Outermost rib in each wing panel of a drone, one per side, so 120 a year. Both sides should use the same piece. It closes the outer end of the bay in which the control surface swings.

Datum: x forward, z up from the chord plane, at 937 mm from the aircraft's centreline.
- Section: leading edge x −192, trailing edge x −398, about 27 mm thick; lines supplied. The skins are ASA, 0.75 mm, and get hot in the sun. A strip fills the first 11 mm.
- Spar: a 1.5 mm web crosses at x −293, slanted 21 degrees to the rib's normal. It is in place first, slotted from the top to the chord plane.
- Control surface: hinged at x −357; its end passes 1.5 mm from the rib.
- Two thin lamp leads pass near (−227, 3).
- Lift at 4 g: about 15 N.

Fifteen newtons is little; the rib mainly keeps the section true and shuts the bay. I cut it by laser from 1.5 mm ASA, the skins' own material, so the bonds aren't strained when the wing heats up. Being flat, it serves either side.

It runs from x −203, behind the leading-edge strip, to x −378; any further, its tail would taper to a sliver that snaps off in handling.

The spar's slot opens downward, so the rib drops over the standing web. It is 2.3 mm wide: a 1.5 mm web at 21 degrees through a 1.5 mm rib takes 2.2.

Ahead of the spar, a slot about 21 × 10 mm passes the leads, and another of 30 × 13 mm saves mass. Aft of the spar the rib has no holes, so it closes the end of the control surface's bay as far as x −378. Behind that, the skins leave a wedge about 5 mm high and 18 mm long, which would let rain into the wing's tip. I fill it from the bay's side with a bead of neutral-cure silicone, about 3 mm deep, once both skins are bonded. It is struck off flush with the rib's face, because the control surface's end passes only 1.5 mm away, and cures before the control surface goes in.

The model, in CadQuery:

```python
"""Fourth rib. The wedge between the skins behind its tail takes a bead of silicone, which is not drawn."""

import math
import cadquery as cq

TAIL_X = -372
SLICE_IN, SLICE_OUT, TIP_Y = 360, 432, 990  # the two module joints and the winglet's root
HULL = (  # x, half width, height
    (-430, 0, 0), (TAIL_X, 36, 31), (-280, 59, 46), (-180, 77, 64), (0, 96, 94), (130, 113, 108),
    (220, 124, 105), (300, 114, 87), (380, 86, 64), (425, 55, 45), (452, 0, 0))
WING = (  # y, leading edge, trailing edge, height
    (0, 310, -330, 64), (80, 298, -290, 64), (120, 263, -266, 60), (160, 225, -250, 47), (200, 198, -245, 39), (250, 170, -247, 34),
    (SLICE_IN, 112, -257, 30), (SLICE_OUT, 74, -267, 28), (480, 49, -278, 27), (740, -88, -346, 21), (1000, -225, -414, 15))
BLEND = ((-400, 1), (-350, 1), (-270, 1300), (0, 2200), (250, 3600), (460, 3600))  # x, size of the fillet between hull and wing
BELLY = ((-430, 1), (-340, 1), (-150, 1.05), (50, 1.12), (200, 0.98), (330, 0.9), (452, 0.9))  # x, depth of the belly over height of the back
BELLY_SHARE = ((0, 1), (40, 1), (130, 0.4), (230, 0), (1100, 0))  # y, how far the underside follows the belly
TRAILING = 0.6  # half the trailing edge's thickness
DRAW = 150
PANEL_SKIN = 0.75
BOND = 0.15  # bond line under the skins
WEB = 1.5
STRIP_LAP = 9
ROOT_RIB = 46
SLANT_LAP = 2.3
SPIGOT = 18
ELEVON_TO = 935
ELEVON_GAP = 1.5
SPAR_FROM, SPAR_TO = (-116, SLICE_OUT + ROOT_RIB + 1), (-305, TIP_Y - SPIGOT - 3)
RIB_WINDOW = (-260, 30)  # x and length


def tangents(rows):
    rates = [[(v - u) / (b[0] - a[0]) for u, v in zip(a, b)] for a, b in zip(rows, rows[1:])]
    between = [[2 * p * q / (p + q) if p * q > 0 else 0 for p, q in zip(a, b)] for a, b in zip(rates, rates[1:])]
    return [r[0] for r in rows], [rates[0], *between, rates[-1]]


def faired(rows, x):
    """The row at x, on fair curves that pass through the given rows and never overshoot them."""
    places, slopes = tangents(rows)
    k = min(max(sum(place <= x for place in places) - 1, 0), len(rows) - 2)
    step = places[k + 1] - places[k]
    t = min(max((x - places[k]) / step, 0), 1)
    return [(1 + 2 * t) * (1 - t) ** 2 * a + t * (1 - t) ** 2 * step * p + t * t * (3 - 2 * t) * b + t * t * (t - 1) * step * q
            for a, b, p, q in zip(rows[k], rows[k + 1], slopes[k], slopes[k + 1])][1:]


def steps(first, last, count):
    return [first + (last - first) * k / count for k in range(count + 1)]


def thickness(f):
    """The aerofoil's upper side at the share f of its chord; 1 at its crest."""
    return 3 * math.sqrt(f) * (1 - f) * (1 - 0.4 * f)


def underside(f):
    """The lower side over the upper: flat in front, full behind, which gives a tailless wing its reflex."""
    s = min(f / 0.85, 1)
    return 0.45 + 0.55 * s * s * (3 - 2 * s)


HULL_SQUARED = tuple((x, h * h, h / w if w else 0.85) for x, w, h in HULL)  # squares close both ends round


def crown(x, y):
    """Square of the back's height: an elliptical hull, filleted into the wing. Negative outside the plan."""
    square, ratio = faired(HULL_SQUARED, x)
    hull = square - (ratio * y) ** 2 - 70 * max(x - HULL[-1][0], HULL[0][0] - x, 0)
    lead, trail, top = faired(WING, abs(y))
    f = (lead - x) / (lead - trail)
    wing = top ** 2 * (9 * f if f < 0 else 3 * (1 - f) if f > 1 else thickness(f) ** 2)
    (fillet_size,) = faired(BLEND, x)
    return max(hull, wing) + max(fillet_size - abs(hull - wing), 0) ** 3 / (6 * fillet_size ** 2)


def height(x, y, side=1, depth=0.0):
    """z of the upper (side 1) or lower (side -1) surface, or of the surface that lies depth under it."""
    if depth:
        slope = [(height(x + a, y + b, side) - height(x - a, y - b, side)) / 2 for a, b in ((1, 0), (0, 1))]
        return height(x, y, side) - side * depth * math.hypot(1, *slope)
    lead, trail, _ = faired(WING, abs(y))
    f = min(max((lead - x) / (lead - trail), 0), 1)
    (share,) = faired(BELLY_SHARE, abs(y))
    ratio = 1 if side > 0 else share * faired(BELLY, x)[0] + (1 - share) * underside(f)
    return side * (ratio * math.sqrt(max(crown(x, y), 0)) + TRAILING * f * f)


def web(start, end, y, skin, pitch=8, thick=WEB):
    """An upright web along x at the span y, inside both skins. Stands in the XZ plane, its thickness about y = 0."""
    places = steps(start, end, round((end - start) / pitch))

    def z(x, side):
        return side * min(side * height(x, y + s * thick / 2, side, skin + BOND) for s in (1, -1))

    upper = [(x, z(x, 1)) for x in places]
    lower = [(x, z(x, -1)) for x in reversed(places)]
    parameters = list(range(len(places)))
    return (
        cq.Workplane("XZ")
        .spline(upper, parameters=parameters)
        .lineTo(*lower[0])
        .spline(lower, parameters=parameters)
        .close()
        .extrude(thick / 2, both=True)
    )


def slot(x, z, length, width):
    return cq.Workplane("XZ").center(x, z).slot2D(length, width).extrude(WEB, both=True)


def spar_share(y):
    return (y - SPAR_FROM[1]) / (SPAR_TO[1] - SPAR_FROM[1])


y = ELEVON_TO + ELEVON_GAP + WEB / 2
lead, trail, top = faired(WING, y)
rear = trail + 0.05 * (lead - trail) + 9
spar = SPAR_FROM[0] + spar_share(y) * (SPAR_TO[0] - SPAR_FROM[0])

# One half of a cross lap, open downward
lap = cq.Workplane("XZ").center(spar, (0.1 - DRAW) / 2).rect(SLANT_LAP, DRAW + 0.1).extrude(WEB, both=True)

# Where the leads cross the rib, ahead of the spar
passage = slot(lead - 0.17 * (lead - trail), 0.2 * top, 0.1 * (lead - trail), 0.6 * top)

x, long = RIB_WINDOW
above, below = height(x, y), height(x, y, -1)
window = slot(x, (above + below) / 2, long, round(above - below) - 14)

result = web(rear, lead - STRIP_LAP - 2, y, PANEL_SKIN, 5).cut(lap).cut(passage).cut(window)
```
